- Job: spreads the load of a column palletizing robot on a concrete hall floor and ties the robot to it.
- Datum: the robot's vertical swivel axis.
- On top stands the base flange: a ring of 960 mm outside and 710 mm inside diameter. It is held by four M16 bolts at 0°, 90°, 180° and 270°, and four M12 screws midway between them, all on an 840 mm circle. The bolts reach 17 mm below the flange, the screws 17.5 mm.
- Below: four M16 wedge anchors, placed where the designer likes.
- Room: 700 mm to either side of the axis, before the pallets begin; 750 mm to front and rear.
- Loads: 700 kg of robot, and 2.0 kN·m of tilting by its weight at full reach. When the swivel runs into its buffer, 9.2 kN·m about the axis, and 5.3 kN sideways from the arm's mass, about 2.1 m above the floor, which adds 11 kN·m of tilting.
- Dry hall. 60 a year.

The plate has to take threads from above and anchors from below, and resist both twisting and tilting when the swivel runs into its buffer. I cut it by laser from 20 mm S235, then drill, tap and paint it. The thickness holds the full 17.5 mm of screw.

The body is 1,020 × 1,200 mm, so the 960 mm flange rests on it all round. Four ears 100 mm wide carry the anchors out to 1,400 mm overall length, for a longer lever against the buffer's torque. Their 18 mm holes lie on 900 × 1,300 mm, 790 mm from the axis. The buffer's torque then loads each anchor with 9.2 / (4 × 0.79) = 2.9 kN sideways. The arm's push adds 5.3 / 4 = 1.3 kN, so an anchor bears up to 4.2 kN. The tilting pulls at two anchors, 0.9 m from the other two, with 11 / (2 × 0.9) = 6.1 kN each, before the robot's weight is counted. The anchors must be rated for this pull and the 4.2 kN at once, in the hall's own concrete.

The 600 mm opening lies wholly inside the flange's 710 mm bore. It takes away 44 kg and none of the flange's support.

CAD program (FreeCAD, mm):

```python
"""Floor plate."""

import math

import FreeCAD as App
import Part
from FreeCAD import Vector


def ring(radius, count, start=0):
    angles = [math.radians(start + 360 * k / count) for k in range(count)]
    return [(radius * math.cos(a), radius * math.sin(a)) for a in angles]


def corners(dx, dy, x=0, y=0):
    return [(x + sx * dx / 2, y + sy * dy / 2) for sx, sy in ((1, 1), (-1, 1), (-1, -1), (1, -1))]


FLOOR_W, FLOOR_L, FLOOR_T, FLOOR_R = 1020, 1200, 20, 20
FLOOR_BORE = 600
ANCHOR_D, ANCHORS, EAR_W = 18, corners(900, 1300), 100
FLANGE_PCD = 840
BASE_BOLTS, BASE_SCREWS = ring(FLANGE_PCD / 2, 4), ring(FLANGE_PCD / 2, 4, 45)


def holes(places, d):
    return [Part.makeCylinder(d / 2, FLOOR_T + 2, Vector(x, y, -1)) for x, y in places]


def block(w, l, z0, z1, x=0, y=0, r=0):
    box = Part.makeBox(w, l, z1 - z0, Vector(x - w / 2, y - l / 2, z0))
    if not r:
        return box
    return box.makeFillet(r, [e for e in box.Edges if e.BoundBox.ZLength > (z1 - z0) / 2])


plate = block(FLOOR_W, FLOOR_L, 0, FLOOR_T, r=FLOOR_R / 2)
ears = [block(EAR_W, 2 * ANCHORS[0][1] + EAR_W, 0, FLOOR_T, x=x, r=FLOOR_R) for x, _ in ANCHORS[:2]]
plate = plate.multiFuse(ears).removeSplitter()

cutters = holes([(0, 0)], FLOOR_BORE)
cutters += holes(ANCHORS, ANCHOR_D)
cutters += holes(BASE_BOLTS, 16)
cutters += holes(BASE_SCREWS, 12)

result = plate.cut(cutters)
Part.show(result)
```
